- Holds two backup cells behind the connector plate of a robot's base, and the cable harness where it leaves the connector.
- Datum: the plate's inner face, z = 0, into the base; x = 0 on the connector's centreline, y along it.
- M3 threads in the plate at x 37, y ±18.
- Connector: its back fills x ±17 and stands 5 inside. Its loose wires need some 35 behind it to gather.
- Harness: 10 thick in x, 29 wide in y, centred on x = 0; to be held about 50 from the plate.
- Cells: 14.5 × 50, 19 g each, on adhesive foam strips 5 wide and 1 thick. Cable ties hold them, 2.5 wide and 1 thick, and they must come off singly.
- Plate and bracket pass together through a window reaching x ±48, y ±61.
- The robot shakes it. 600 a year.

One strip of 2 mm steel does both jobs: laser-cut 50 wide, as long as the cells, bent three times and zinc plated.

The foot takes the two screws and ends at x 44, 4 mm inside the window. A wall rises at x 24, clear of the connector's back, and the cells lie against it over the foot, at 14 and 30 from the plate. The lower cell clears the screw heads by 1.75 mm, so the bracket is screwed down before the cells go on.

At 43 the strip turns in over the connector, which leaves 37 mm for the wires, then rises again as a tongue to 58. Its face lies at x 5.1, flat against the harness. A tie round both holds them together. On plain edges only friction would keep it there, and shaking could work it off the tongue's end, 7 mm away. So the tongue has a notch in each edge, 2 deep and 4 long, centred at 51 from the plate, and the tie sinks into both. The notches and the tongue's end, where the cables bear, must be deburred.

Each cell has two ties through pairs of 4 × 2.5 slots, one on either side of its foam strip. Only 1.5 mm lies between the cells, too little for two 1 mm ties, so the two cells' slots are staggered by 7 mm.

The model, in FreeCAD:

```python
"""Cell bracket."""

import FreeCAD as App
import Part
from FreeCAD import Vector

CLEAR = {3: 3.4, 4: 4.5, 5: 5.5, 6: 6.6}
SHEET = 2
CELL, CELL_PAD, CELL_BRACKET_X, CELL_BRACKET_FOOT, CELL_BRACKET_HOLES = (14.5, 50), (1, 50, 5), 24, 20, 36
CELL_Z, CELL_SLOT = (14, 30), (4, 2.5)  # two ties go round each cell's girth, and through slots on both sides of its pad
CELL_TIES = [(y + stagger, z) for z, stagger in zip(CELL_Z, (-3.5, 3.5)) for y in (-14, 14)]
CABLE_D = 5
CABLE_PITCH = 5.2


def block(at, x, y, z):
    """A box centred on at."""
    return Part.makeBox(x, y, z, Vector(*at) - Vector(x, y, z) / 2)


def fillet(shape, corners, radius):
    """Round the edges along y whose middles are at the corners (x, z)."""
    middles = [Vector(x, 0, z) for x, z in corners]
    edges = [e for e in shape.Edges if any(e.CenterOfMass.distanceToPoint(m) < 1e-3 for m in middles)]
    return shape.makeFillet(radius, edges)


HARNESS = ((CABLE_PITCH + CABLE_D) / 2, 2 * CABLE_PITCH + CABLE_D / 2)  # half its thickness, and half its width without the earth lead along one edge
CELL_BRACKET_SCREWS = [(CELL_BRACKET_X + 13, y * CELL_BRACKET_HOLES / 2, 0) for y in (-1, 1)]
TONGUE_X, TONGUE = HARNESS[0] + SHEET / 2, (43, 58)  # the cell bracket ends in a tongue that the harness is tied to
NOTCH, NOTCH_Z = (2, 4), TONGUE[1] - 7  # depth and length, in both edges of the tongue: they keep the harness tie from working off its end
thick, wide = SHEET, CELL[1]
slots = [(y, z + side * (CELL_PAD[2] + CELL_SLOT[1]) / 2, *CELL_SLOT) for y, z in CELL_TIES for side in (-1, 1)]
holes = CELL_BRACKET_SCREWS
d = CLEAR[3]

# the sheet's two sides, from the tongue's end to the foot's end
t = thick / 2
x = CELL_BRACKET_X
end = CELL_BRACKET_X + CELL_BRACKET_FOOT
lower = [(TONGUE_X - t, TONGUE[1]), (TONGUE_X - t, TONGUE[0] - t), (x - t, TONGUE[0] - t), (x - t, 0), (end, 0)]
upper = [(TONGUE_X + t, TONGUE[1]), (TONGUE_X + t, TONGUE[0] + t), (x + t, TONGUE[0] + t), (x + t, thick), (end, thick)]
outline = lower + upper[::-1]
profile = Part.makePolygon([Vector(px, -wide / 2, pz) for px, pz in outline + outline[:1]])
bracket = Part.Face(profile).extrude(Vector(0, wide, 0))

# bends, with a radius of 1.5 * thick at the middle of the sheet
bracket = fillet(bracket, [lower[1], upper[2], lower[3]], 1.5 * thick + t)
bracket = fillet(bracket, [upper[1], lower[2], upper[3]], 1.5 * thick - t)

cuts = [Part.makeCylinder(d / 2, thick + 2, Vector(*at) - Vector(0, 0, 1)) for at in holes]
for y, z, width, high in slots:
    cuts.append(block((x, y, z), 2 * thick, width, high))
for side in (-1, 1):
    cuts.append(block((TONGUE_X, side * wide / 2, NOTCH_Z), 2 * thick, 2 * NOTCH[0], NOTCH[1]))

result = bracket.cut(cuts)
Part.show(result)
```
